Drive for the last reduction of a micro servo passes through this wheel, at up to about 95 N mm when stalled. It meshes with a hardened 7-tooth pinion of module 0.3, 20°, shifted +0.6, at 5.1 mm centres and a ratio of 27:7. It must be fixed, without slip or free play, to a hardened 8-tooth pinion of the same module and shift, whose teeth are turned down to 2.52 mm over a 1.4 mm long seat; their root circle is 2.01 mm. Other gears pass 0.3 mm below and above that seat. The wheel runs in grease, and production is 20,000 servos a year with one in each.

A plain press on such short stubs would have to hold 95 N mm by friction alone. Instead, the bore has four keys that stand in gaps between the pinion's stubs and carry the torque. The lands between them, at 2.5 mm, press onto the 2.52 mm stubs and centre the wheel.

The keys reach in to 2.2 mm, so each bears over about 0.15 mm of height. The force is 95 / 1.175 = 81 N on about 0.73 mm², or 110 MPa.

The wheel has 27 teeth, shifted -0.6, and fills the 1.4 mm seat. It is turned, broached and hobbed from 42CrMo4, then hardened and tempered tough, because it runs against a hardened pinion and is pressed on another. A countersink leads the stubs into the bore.

The model, in FreeCAD:

```python
"""Third wheel. The lands of the pinion's stubs centre and hold it; its keys, between the stubs, carry the torque."""

import math
import FreeCAD as App
import Part
from FreeCAD import Vector

LEAD_IN = 0.2
STAGES = [(0.3, 7, 27, 0.04), (0.3, 7, 27, 0.03), (0.3, 7, 27, 0.025), (0.3, 8, 29, 0.015)]
PRESSURE_ANGLE, SHIFT = 20, 0.6
WHEEL_W, WHEEL_BORE = (0.7, 0.9, 1.4), (2, 2, 2.5)  # first, second and third wheel
WHEEL_KEYS, KEYED_BORE = 4, 2.2  # the third wheel's keys, and the bore that they leave


def polar(radius, angle):
    return Vector(radius * math.cos(math.radians(angle)), radius * math.sin(math.radians(angle)), 0)


def arc(start, middle, end):
    return Part.Arc(start, middle, end).toShape()


def line(start, end):
    return Part.LineSegment(start, end).toShape()


def pinion_of(stage):
    """Module, teeth, shift and backlash. The wheel takes all the backlash of a mesh."""
    return STAGES[stage][0], STAGES[stage][1], SHIFT, 0


def wheel_of(stage):
    return STAGES[stage][0], STAGES[stage][2], -SHIFT, STAGES[stage][3]


def base_r(module, teeth):
    return module * teeth / 2 * math.cos(math.radians(PRESSURE_ANGLE))


def root_r(module, teeth, shift):
    return module * (teeth / 2 - 1.25 + shift)


def half_tooth(module, teeth, shift, backlash, radius):
    """Half the angle that a tooth spans at a radius. Its flanks are radial below the base circle."""
    alpha = math.radians(PRESSURE_ANGLE)
    roll = math.acos(min(base_r(module, teeth) / radius, 1))
    half = (math.pi / 2 + 2 * shift * math.tan(alpha) - backlash / module) / teeth + math.tan(alpha) - alpha - math.tan(roll) + roll
    return math.degrees(half)


def gear_outline(module, teeth, shift, backlash):
    """Involute spur teeth, the first one on +x."""
    tip, root = module * (teeth + 2 + 2 * shift) / 2, root_r(module, teeth, shift)
    foot = max(base_r(module, teeth), root)
    middle = (3 * foot + tip) / 4
    radii = [root, foot, (3 * foot + 2 * middle) / 5, middle, (3 * middle + 2 * tip) / 5, tip]
    pitch = 360 / teeth

    def flank(radius, side, tooth):
        return polar(radius, tooth * pitch + side * half_tooth(module, teeth, shift, backlash, radius))

    edges = []
    for i in range(teeth):
        rise = [flank(r, -1, i) for r in radii]
        fall = [flank(r, 1, i) for r in reversed(radii)]
        edges += [
            line(rise[0], rise[1]),
            arc(*rise[1:4]),
            arc(*rise[3:6]),
            arc(rise[5], polar(tip, i * pitch), fall[0]),
            arc(*fall[0:3]),
            arc(*fall[2:5]),
            line(fall[4], fall[5]),
            arc(fall[5], polar(root, (i + 0.5) * pitch), flank(root, -1, i + 1)),
        ]
    return Part.Face(Part.Wire(edges))


def keyed_bore_outline():
    """The third wheel's bore. Its keys have the form of the gaps between the pinion's stubs, which stand in line with a gap of the wheel's teeth."""
    module, teeth, shift, backlash = pinion_of(3)
    bore, inner = WHEEL_BORE[2] / 2, KEYED_BORE / 2
    foot = max(base_r(module, teeth), root_r(module, teeth, shift))
    radii = [bore, (3 * foot + 2 * bore) / 5, foot, inner]
    first = 180 / teeth - 180 / STAGES[2][2]
    pitch = 360 / WHEEL_KEYS

    def flank(radius, side, key):
        half = 180 / teeth - half_tooth(module, teeth, shift, backlash, radius)
        return polar(radius, first + key * pitch + side * half)

    edges = []
    for i in range(WHEEL_KEYS):
        inward = [flank(r, -1, i) for r in radii]
        outward = [flank(r, 1, i) for r in reversed(radii)]
        edges += [
            arc(*inward[0:3]),
            line(inward[2], inward[3]),
            arc(inward[3], polar(inner, first + i * pitch), outward[0]),
            line(outward[0], outward[1]),
            arc(*outward[1:4]),
            arc(outward[3], polar(bore, first + (i + 0.5) * pitch), flank(bore, -1, i + 1)),
        ]
    return Part.Face(Part.Wire(edges))


width = Vector(0, 0, WHEEL_W[2])
wheel = gear_outline(*wheel_of(2)).extrude(width)
wheel = wheel.cut(keyed_bore_outline().extrude(width))

# 90 degree lead-in, with its apex in the bore
sink = WHEEL_BORE[2] / 2 + LEAD_IN / 2
wheel = wheel.cut(Part.makeCone(0, sink, sink, Vector(0, 0, WHEEL_W[2] - sink)))

result = wheel
Part.show(result)
```
